An 800 W, 9,000 r/min motor drives a shaft that runs down through a cast neck. Connect motor and neck so that the motor lifts off as a unit.

Datum: the top of the shaft's two bearings, 26 mm outside, in the neck's 26 mm bore. Your part must also hold these bearings down. The neck ends at 55 mm. Two M5 screws enter its side, at 27 and 45 mm; the lower should stop your part from turning or pulling out. The motor, with a 2 mm tray beneath it, sits on your part at 86 mm. It has an 18 mm pilot and four M4 threads on a 44 mm circle, with screws put in from below. The 14 mm shaft turns inside you.

Motor, controller and cover weigh about 1.3 kg. Motor torque is 0.85 N m. Rain runs down the outside. One per machine, 150 a year.

Everything is concentric with the shaft, so the mount is turned from 6061-T6 bar and reamed right through at 18 mm. That bore takes the motor's pilot and leaves 2 mm round the shaft.

The lower 55.3 mm is 25.96 mm in diameter and slides into the neck. Its foot rests on the bearings' outer rings. The shoulder above stays 0.3 mm clear of the neck, so the foot seats first and the bearings are surely held. Left open, this gap would let rain creep down the tube to the bearings, so non-hardening sealant fills it all round. Wipe off the old sealant and lay a fresh bead under the shoulder each time the motor is fitted. The surplus squeezes out as the foot seats, and the sealant stays soft, so the motor still lifts off.

The collar above the shoulder is 33 mm across. An M4 head on the 44 mm circle comes within 18.5 mm of the axis, so it clears the collar by 2 mm. The flange is 56 × 5 mm, with four 4.5 mm holes. Below it there are 26 mm to the neck, enough to put the screws in from underneath.

One 5.3 mm hole in the side, 27 mm up, receives the lower neck screw as a key. The upper screw presses on the plain tube.

The model, in CadQuery:

```python
"""Motor mount. z = 0 lies 40 mm below the brief's datum, so the foot is at z = 40."""

import cadquery as cq

CLEAR = {3: 3.4, 4: 4.5, 5: 5.5, 6: 6.6, 8: 9, 10: 10.5, 12: 12.2}  # clearance holes
LEAD_IN = 0.5
BEARINGS = {"688": (8, 16, 5), "6800": (10, 19, 5), "6000": (10, 26, 8), "6901": (12, 24, 6), "6201": (12, 32, 10), "6004": (20, 42, 12)}  # ISO 15: bore, outside, width
BEVEL_SEAT = 24
NECK_TOP = 95
NECK_BOSSES = (17, 67, 85)
DOG_HOLE = 5.3
MOUNT_TUBE, MOUNT_BORE, MOUNT_D, MOUNT_FLANGE_D, MOUNT_FLANGE_T, MOUNT_PCD, TRAY_Z = 26, 18, 33, 56, 5, 44, 126
MOUNT_FOOT = BEVEL_SEAT + 2 * BEARINGS["6000"][2]
MOUNT_HOLES = [(x * MOUNT_PCD / 8**0.5, y * MOUNT_PCD / 8**0.5) for x in (-1, 1) for y in (-1, 1)]

shoulder, flange = NECK_TOP + 0.3, TRAY_Z - MOUNT_FLANGE_T  # non-hardening sealant fills the 0.3 and keeps rain out
tube_r, body_r, flange_r, bore_r = (MOUNT_TUBE - 0.04) / 2, MOUNT_D / 2, MOUNT_FLANGE_D / 2, MOUNT_BORE / 2

# Half section of the turned piece, with chamfered ends and lead-ins
mount = (
    cq.Workplane("XZ")
    .polyline([
        (tube_r - LEAD_IN, MOUNT_FOOT),
        (tube_r, MOUNT_FOOT + LEAD_IN),
        (tube_r, shoulder),
        (body_r - LEAD_IN, shoulder),
        (body_r, shoulder + LEAD_IN),
        (body_r, flange),
        (flange_r - LEAD_IN, flange),
        (flange_r, flange + LEAD_IN),
        (flange_r, TRAY_Z - LEAD_IN),
        (flange_r - LEAD_IN, TRAY_Z),
        (bore_r + LEAD_IN, TRAY_Z),
        (bore_r, TRAY_Z - LEAD_IN),
        (bore_r, MOUNT_FOOT + LEAD_IN),
        (bore_r + LEAD_IN, MOUNT_FOOT),
    ])
    .close()
    .revolve(360, (0, 0, 0), (0, 1, 0))
)

tray_holes = (
    cq.Workplane("XY", origin=(0, 0, TRAY_Z))
    .pushPoints(MOUNT_HOLES)
    .circle(CLEAR[4] / 2)
    .extrude(-MOUNT_FLANGE_T)
)

# the lower neck screw keys it, the upper one clamps it
dog_hole = cq.Workplane("YZ", origin=(0, 0, NECK_BOSSES[1])).circle(DOG_HOLE / 2).extrude(-MOUNT_TUBE)

result = mount.cut(tray_holes).cut(dog_hole)
```
